Users cut hair off the brush roller, so the frame under it must come off by hand. It also holds up the roller's idle end. Sizes in mm: x from the robot's middle, y rearward from the roller's axis, heights from the floor.

- Chassis recess: x ±89.8, y -24.8 to 33.8, roof at 12.1; its front corners are cut off by 5 in x and 3 in y. Front slots at x ±51.7, 19.2 wide, have their front edge at y -32.3 and a floor top at 13 to catch on. Rear slots at x ±62, 11 wide, end at y 33.95, with a sill at 14.
- Roller: axis at 20, bristles to radius 21, 144.4 long over its end flanges, which have a radius of 11.
- Idle cap: x -82.6 to -72.6, underside at 13.5; load 2.4 N down.
- Drive case: hangs to 11.2 beyond x 75.
- Rubber scraper, glued below: its key is 140 x 1.6 x 0.8 high, centred 22.1 behind the axis.

Stay 8 above the floor. 60,000 a year.

It has to tilt in at the rear and snap shut in front, so it is one ABS moulding with its springs moulded on. All of it forms in a mould that opens up and down.

The frame is 2 mm thick, with a mouth of 145 x 37.4 mm. At its lower face the bristles are 18.5 mm from the axis and at its upper face 19.4 mm. The mouth's edge is therefore bevelled by 30°, which keeps it clear of them all the way up.

Lengthwise the mouth is too short. The roller's end flanges reach down to 9 mm, so they turn inside it. The idle cap can slide out 0.2 mm before it is stopped, which lets the flange beside it reach x -72.8, but the mouth's lower edge lies at -72.5 and the flange can rub on it. The mouth must become 146.2 mm long: its edge then lies at -73.1 and clears the flange by 0.3 mm.

Two tabs hook about 1 mm over the rear sill. In front, two U-shaped latches rise to 30.5 mm. Their 1.6 mm legs are long so that the bending is spread out, and each barb catches 0.9 mm of the chassis.

Two low ribs carry the idle cap at 13.5 mm, and a taller one stops it from sliding outward. A shallow pocket clears the drive case, and a groove in the underside takes the scraper's key.

CAD program (build123d, mm):

```python
"""Guard. Here y counts from the robot's middle, so the roller's axis lies at y = -38; z = 0 is the floor."""

from build123d import *

WALL = 2
DRAFT = 1
SIDES = {1: "left", -1: "right"}
BELLY_Z = 11
FLOOR_Z = BELLY_Z + WALL
LATCH_W = 18
GUARD_LATCH_TOP = 30.5
TAB_W = 10
ROLLER_Y = -38
ROLLER_Z = 20
HOUSING_Z = 14
DRIVE_X = 75.3
GUARD_X, GUARD_Y, GUARD_Z, MOUTH = 89.5, (-62.5, -4.5), 10, (145, 37.4)
TONGUE = (70, 2.6, 4.2, 0.8)  # the scraper's key: half length, its sides behind the mouth, height
GUARD_LATCH_X, GUARD_LATCH_Y, GUARD_TAB_X, CAP_W, CAP_X = 51.7, -70, 62, 13, (-72.6, -82.6)


def rect(x0, x1, y0, y1, r=0):
    with BuildSketch() as sketch:
        with Locations(((x0 + x1) / 2, (y0 + y1) / 2)):
            RectangleRounded(abs(x1 - x0), abs(y1 - y0), r) if r else Rectangle(abs(x1 - x0), abs(y1 - y0))
    return sketch.face()


def slab(length, width, x=0, y=0, r=0):
    return rect(x - length / 2, x + length / 2, y - width / 2, y + width / 2, r)


def outline(points):
    """A closed outline; a point with a third item lies on an arc between its neighbours."""
    edges, count = [], len(points)
    for k, a in enumerate(points):
        b, c = points[(k + 1) % count], points[(k + 2) % count]
        if len(a) == 2:
            edges.append(Edge.make_line(a, b) if len(b) == 2 else Edge.make_three_point_arc(a, b[:2], c))
    face = Face(Wire(edges))
    return face if face.normal_at().Z > 0 else -face


def both(points):
    """The points and their mirror images across x = 0, in order round an outline."""
    return [*points, *[(-p[0], *p[1:]) for p in reversed(points)]]


def grown(face, by):
    return Face(face.outer_wire().offset_2d(by, kind=Kind.INTERSECTION))


def taper(face, z0, z1, draft=DRAFT):
    """An extrusion that has the sketch's size at z0 and narrows toward z1 by the draft."""
    solid = Solid.extrude(Pos(0, 0, z0) * face, (0, 0, z1 - z0))
    walls = [f for f in solid.faces() if abs(f.center().Z - (z0 + z1) / 2) < 1e-4]
    return solid.draft(walls, Plane((0, 0, z0), z_dir=(0, 0, z1 - z0)), draft) if draft else solid


def pad(faces, z0, z1, draft=DRAFT, mode=Mode.ADD):
    add([taper(f, z0, z1, draft) for f in (faces if isinstance(faces, list) else [faces])], mode=mode)


def pocket(faces, z0, z1, draft=DRAFT):
    pad(faces, z0, z1, draft, Mode.SUBTRACT)


def across(face, x0, x1):
    """A section drawn in (y, z), extruded along x."""
    return Solid.extrude(Plane.YZ.offset(x0) * face, (x1 - x0, 0, 0))


def rear_tab(x, rear, foot, sill):
    """A tab at a cover's rear edge, which hooks over a sill of the chassis."""
    section = outline([(rear - 2, foot), (rear, foot), (rear + 0.1, sill), (rear + 1.5, sill), (rear + 1.45, sill + 1.4), (rear - 1.9, sill + 1.4)])
    add(across(section, -100, 100) & taper(slab(TAB_W, 400, x), foot, 20))


def u_latch(root, inner, outer, foot, top, tilt):
    """A sprung U that rises at y = inner and comes down at y = outer, with a barb that lies on the floor of the chassis. Pressed shut, it bears 32 MPa at most, and takes 4 to 5 N."""
    leg, lie, barb = 1.6, FLOOR_Z + 0.05, 1.2
    section = [(root, foot), (root, foot + WALL), (inner, foot + WALL), (inner - 0.3, top), (outer + tilt, top), (outer + 0.6, lie + 4), (outer - barb, lie + 0.5), (outer - barb - 0.02, lie),
               (outer, lie), (outer + 0.1, foot), (outer + leg, foot), (outer + leg + 0.1, lie), (outer + tilt + leg, top - leg), (inner - leg - 0.3, top - leg), (inner - leg, foot)]
    return across(outline(section), -LATCH_W, LATCH_W) & taper(slab(LATCH_W, 400), foot, top + 1)


def guard_outline(more=0):
    x, y0, y1 = GUARD_X + more, GUARD_Y[0] - more, GUARD_Y[1] + more
    return outline(both([(x - 5, y0), (x, y0 + 3), (x, y1)]))


def scraper_tongue():
    rear = ROLLER_Y + MOUTH[1] / 2
    return rect(-TONGUE[0], TONGUE[0], rear + TONGUE[1], rear + TONGUE[2])


top, rear = GUARD_Z + WALL, GUARD_Y[1]
with BuildPart() as part:
    pad(guard_outline(), GUARD_Z, top)
    pocket(rect(-100, 100, rear - 0.05, 10), top, GUARD_Z, -5)
    pocket(slab(*MOUTH, 0, ROLLER_Y), GUARD_Z, top, -30)
    pocket(rect(DRIVE_X - 0.5, 100, ROLLER_Y - 5, ROLLER_Y + 5), top, top - 0.9)  # room for the gearcase
    pocket(grown(scraper_tongue(), 0.05), GUARD_Z, GUARD_Z + TONGUE[3] + 0.05)
    for s in SIDES:
        add(Pos(s * GUARD_LATCH_X, 0) * u_latch(GUARD_Y[0] + 0.7, GUARD_Y[0] + 0.25, GUARD_LATCH_Y, GUARD_Z, GUARD_LATCH_TOP, 3))
        pocket(slab(LATCH_W + 1, 3.6, s * GUARD_LATCH_X, GUARD_Y[0] + 2.6), GUARD_Z, GUARD_Z + 0.6, 20)
        rear_tab(s * GUARD_TAB_X, rear, top, HOUSING_Z + 0.15)
    pad([rect(CAP_X[1] + 2, CAP_X[1] + 3.6, ROLLER_Y - 5, ROLLER_Y + 5), rect(CAP_X[1] + 6, CAP_X[1] + 7.6, ROLLER_Y - 5, ROLLER_Y + 5)], top, ROLLER_Z - CAP_W / 2)  # holds the roller's cap
    pad(rect(CAP_X[1] - 2, CAP_X[1] - 0.2, ROLLER_Y - 4, ROLLER_Y + 4), top, ROLLER_Z - 3)

result = part.part
```
